Gripper users plug in at a robot's wrist, and this piece holds their two sockets so that they face forward, against a hand's pull of about 150 N. Measured from the rear one of two M6 bosses, the other lies 59 mm ahead and 14 mm down in the same side face; the signal socket (46 mm square flange, 28 mm body, M3 screws at ±19 mm) sits 114 mm up and the air socket (30 × 60 mm flange, 18 mm body, M3 screws at ±25 mm vertically) 56 mm up, both 35 mm inward from the bosses' face. An 80 mm square motor fills the space from 19 to 99 mm ahead and from 67 mm inward, the casting below rises to 21 mm, and 300 a year must stand dust and hose water.

A flat side plate and a forward-facing flange are one bend, so 3 mm mild steel sheet, laser cut, bent and painted, does it without tooling.

The flange stands 130 mm ahead, 31 mm past the motor's front, so the leads have room to turn into the sockets. It is 70 mm wide and ends level with the motor's side. It runs from 22 to 144 mm up, just above the casting, and holds both socket flanges with 5 mm between them.

A pull of 150 N acts about 36 mm from the bend: 150 × 36 / (122 × 3² / 6) = 30 MPa, so 3 mm is enough. It also gives the M3 screws six turns of thread, and no nuts are needed behind. The holes are 29 and 19 mm. The bend has a 3 mm inner radius. The side plate is cut away round its two 6.6 mm screw holes, and has four further 4.5 mm holes.

The model, in OpenSCAD:

```openscad
// Connector bracket. X points ahead, Y up and Z outward; the rear boss's face is centred on (166, -10, 107).

$fn = 180;

CLEAR_4 = 4.5;
CLEAR_6 = 6.6;
SHEET = 3;
CONNECTOR_FACE = 107;
CONNECTOR_SCREWS = [[166, -10], [225, -24]];
CONNECTOR_FRONT = 296;
// the front flange's bottom, top and width; then each socket's place, across from the side plate's outer face and up in Y
CONNECTOR_FLANGE = [12, 134, 70];
USER_SOCKET = [38, 104];
USER_AIR = [38, 46];

BEND_START = CONNECTOR_FRONT - 2 * SHEET;
// corners [x, y] or [x, y, radius]
BRACKET_OUTLINE = [
    [BEND_START, CONNECTOR_FLANGE[1]], [268, CONNECTOR_FLANGE[1], 8],
    [247, 80, 6], [230, 79, 4], [211, 90, 3], [202, 86, 3], [199, 29, 10],
    [146, -2, 12], [156, -26, 12], [196, -20, 40], [230, -43, 12],
    [249, -10, 30], [270, CONNECTOR_FLANGE[0], 20], [BEND_START, CONNECTOR_FLANGE[0]]
];
BRACKET_HOLES = [[219, 26], [234, 44], [252, 27], [236, 9]];
ROUND_SOCKET = 29;
ROUND_FIXINGS = four(19, 19);
AIR_SOCKET = 19;
AIR_FIXINGS = [[0, -25], [0, 25]];
FIXING_THREAD = 3;

low = CONNECTOR_FLANGE[0];
high = CONNECTOR_FLANGE[1];
width = CONNECTOR_FLANGE[2];
top = CONNECTOR_FACE + SHEET;

function four(x, y) = [[x, y], [-x, y], [-x, -y], [x, -y]];

function unit(v) = v / norm(v);
function xy(p) = [p[0], p[1]];

// The points of a corner's arc, from the edge behind it to the edge ahead.
function bend(before, here, after, radius) =
    let (
        back = unit(before - here),
        ahead = unit(after - here),
        half = acos(max(-1, min(1, back * ahead))) / 2,
        centre = here + unit(back + ahead) * radius / sin(half),
        start = here + back * radius / tan(half) - centre,
        from = atan2(start[1], start[0]),
        sweep = (180 - 2 * half) * sign(cross(-back, ahead)),
        steps = max(2, ceil($fn * abs(sweep) / 360))
    )
    [for (i = [0:steps]) centre + radius * [cos(from + sweep * i / steps), sin(from + sweep * i / steps)]];

// A face through corners [x, y] or [x, y, radius].
module rounded(points) {
    n = len(points);
    polygon([
        for (k = [0:n - 1])
            each len(points[k]) > 2
                ? bend(xy(points[(k + n - 1) % n]), xy(points[k]), xy(points[(k + 1) % n]), points[k][2])
                : [points[k]]
    ]);
}

// Round holes through a sheet whose outer face is at z = 0.
module holes_at(points, d, about = [0, 0]) {
    for (p = points)
        translate([about[0] + p[0], about[1] + p[1], -SHEET - 1])
            cylinder(d = d, h = SHEET + 2);
}

module plate() {
    difference() {
        translate([0, 0, CONNECTOR_FACE])
            linear_extrude(SHEET)
                rounded(BRACKET_OUTLINE);
        translate([0, 0, top]) {
            holes_at(CONNECTOR_SCREWS, CLEAR_6);
            holes_at(BRACKET_HOLES, CLEAR_4);
        }
    }
}

module flange() {
    translate([0, high, 0])
        rotate([90, 0, 0])
            linear_extrude(high - low)
                rounded([
                    [BEND_START - 1, top],
                    [CONNECTOR_FRONT, top, 2 * SHEET],
                    [CONNECTOR_FRONT, top - width],
                    [CONNECTOR_FRONT - SHEET, top - width],
                    [CONNECTOR_FRONT - SHEET, CONNECTOR_FACE, SHEET],
                    [BEND_START - 1, CONNECTOR_FACE]
                ]);
}

difference() {
    union() {
        plate();
        flange();
    }
    translate([CONNECTOR_FRONT, 0, top])
        rotate([0, 90, 0]) {
            // signal socket
            holes_at([USER_SOCKET], ROUND_SOCKET);
            holes_at(ROUND_FIXINGS, FIXING_THREAD, USER_SOCKET);
            // air socket
            holes_at([USER_AIR], AIR_SOCKET);
            holes_at(AIR_FIXINGS, FIXING_THREAD, USER_AIR);
        }
}
```
